Inside the 27 mm bore of a drone's rotor branch lie two mated connectors that must not rattle, and water must not run along the tube past them. With the tube's axis as datum, the power connector is a round body 11.5 mm across and 30 mm long on the axis, and the signal connector, 4 mm thick, 7.4 mm wide and 24 mm long, lies parallel to it with its middle 9.8 mm off the axis. The part that holds and seals them is drawn out of the tube with them for service, and is needed 1,600 times a year.

It has to grip two odd shapes, seal against a tube and come out by hand, so it is soft: a disc cut from 10 mm closed-cell foam, which doesn't soak up water.

The disc is 29 mm across and the tube's bore is 27 mm, so it presses on the wall all round. The middle hole is 8 mm for the 11.5 mm power connector; the foam stretches over it and holds it on the axis. The signal connector gets a slot of 3.6 x 7 mm, a little smaller than its body.

A 0.5 mm slit runs from that slot to the rim, so the signal connector goes in from the side with its lead attached. Once the disc is in the tube, the squeeze closes the slit.

The model, in CadQuery:

```python
"""Tube bung."""

import cadquery as cq

BUNG_D = 29
BUNG_BORE = 8
BUNG_T = 10
SIGNAL_SLOT = (3.6, 7)
SIGNAL_UP = 9.8
BUNG_SLIT = 0.5

bung = (
    cq.Workplane("XY")
    .circle(BUNG_D / 2)
    .circle(BUNG_BORE / 2)
    .extrude(BUNG_T)
    .moveTo(-SIGNAL_UP, 0)
    .rect(*SIGNAL_SLOT)
    .cutBlind(BUNG_T)
    .moveTo(-(BUNG_D + SIGNAL_UP) / 2, 0)
    .rect(BUNG_D - SIGNAL_UP, BUNG_SLIT)
    .cutBlind(BUNG_T)
)

result = bung
```
